- Joins the control box of a welding tractor to a bracket on its beam.
- Datum: the first of two M8 tapped holes in the bracket's level top face. The second is 40 mm along the beam.
- The box's flat back leans 26 degrees from upright, away from the beam toward its foot. At the level of the bracket's face it stands 32 mm across from the holes.
- Three M6 bolts in the back at 75, 140 and 200 mm along the beam, 22.6 mm down the slope from that level.
- The bracket's flank is 60 mm long, starts 21 mm across from the holes and falls nearly parallel to the box's back.
- Loads: the 5.5 kg box, centred at 135 mm along and about 130 mm across from the holes, and a 100 N push square on its panel, as low as the lowest button, 176 mm down the slope from the holes.
- 300 a year.

The box hangs to one side of its two screws, so the arm is a short cantilever. Weight and push together, 154 N at 95 mm past the nearer screw, make 14.6 N m. Counted as a flat strip 5 mm thick, with 70 mm of width left beside the screw's hole, it would see 50 MPa. It is stiffer than that, because one bend runs along its whole 236 mm and makes it an angle section.

The box also hangs out from the beam, and a push low on its panel tips it the same way: 54 N at 130 mm and 100 N at 176 mm make 24.6 N m about the line of the screws. The bend is little help against this twist. In the same strip it makes 42 MPa of shear, or 89 MPa together with the bending. Where the level leg bends over the bracket's 60 mm edge, it makes 98 MPa. S235 yields at 235 MPa, so 5 mm holds.

Laser-cut S235 with a single bend needs no tool of its own, and the bend sets the box's lean: 64 degrees, with an inner radius of 6 mm. The level leg has two 9 mm holes for the M8 screws. The sloping leg lies flat on the box's back, passes between it and the bracket's flank, and has three 6.6 mm holes spread over 125 mm, so the thin box is held across much of its width. The arm is zinc plated.

CAD program (FreeCAD, mm):

```python
"""Box arm."""

from math import cos, radians, sin, tan

import FreeCAD as App
import Part
from FreeCAD import Vector

SIDES = (-1, 1)
CLEAR = {3: 3.4, 4: 4.5, 5: 5.5, 6: 6.6, 8: 9, 10: 11, 12: 13}
BEAM_V = 56
BEAM_Z = 455
REEL_BRACKET_U = 235
REEL_BRACKET_TOP = 37
ARM_SCREWS = [(s * 20, -6) for s in SIDES]
BOX_U, BOX_V, BOX_Z, BOX_LEAN = 350, 54, 549, 26
BOX_ARM_T, BOX_ARM_BOLTS = 5, [(x, -86) for x in (-60, 5, 65)]


def setback(r, angle):
    return r * tan(radians(abs(angle) / 2))


def pierced(front, rear, inner, outer, t, radius, holes):
    """A flat blank with round holes (x, y, d)."""
    blank = Part.makeBox(rear - front, abs(outer - inner), t, Vector(front, min(inner, outer), 0))
    # upright edges at the outer end
    corners = [e for e in blank.Edges
               if abs(e.CenterOfMass.y - outer) < 1e-6 and abs(e.CenterOfMass.z - t / 2) < 1e-6]
    blank = blank.makeFillet(radius, corners)
    return blank.cut([Part.makeCylinder(d / 2, t + 2, Vector(x, y, -1)) for x, y, d in holes])


BOX_ARM_Z = BEAM_Z + REEL_BRACKET_TOP
BOX_ARM_DROP = (BOX_Z - BOX_ARM_Z - BOX_ARM_T) / cos(radians(BOX_LEAN))
BOX_ARM_V = BOX_V + BOX_ARM_DROP * sin(radians(BOX_LEAN))


def box_arm():
    """The origin lies under its corner on the box's back."""
    t, r, angle = BOX_ARM_T, 6, 90 - BOX_LEAN
    back = setback(r + t, angle)
    front, rear = -158, 78
    hinge = Vector(0, -back, -r)

    screws = [(REEL_BRACKET_U + u - BOX_U, BEAM_V + v - BOX_ARM_V, CLEAR[8]) for u, v in ARM_SCREWS]
    body = pierced(front, rear, -back, -44, t, 4, screws)

    # the flange is drawn flat from the start of the bend, then turned down
    bolts = [(x, -z - BOX_ARM_DROP - 2 * back, CLEAR[6]) for x, z in BOX_ARM_BOLTS]
    flange = pierced(front, rear, -back, 40 - 2 * back, t, 4, bolts)
    flange.rotate(hinge, Vector(-1, 0, 0), angle)

    edge = Part.Face(Part.makePolygon([
        Vector(front, -back, 0),
        Vector(rear, -back, 0),
        Vector(rear, -back, t),
        Vector(front, -back, t),
        Vector(front, -back, 0),
    ]))
    bend = edge.revolve(hinge, Vector(-1, 0, 0), angle)

    return body.fuse([bend, flange]).removeSplitter()


result = box_arm()
Part.show(result)
```
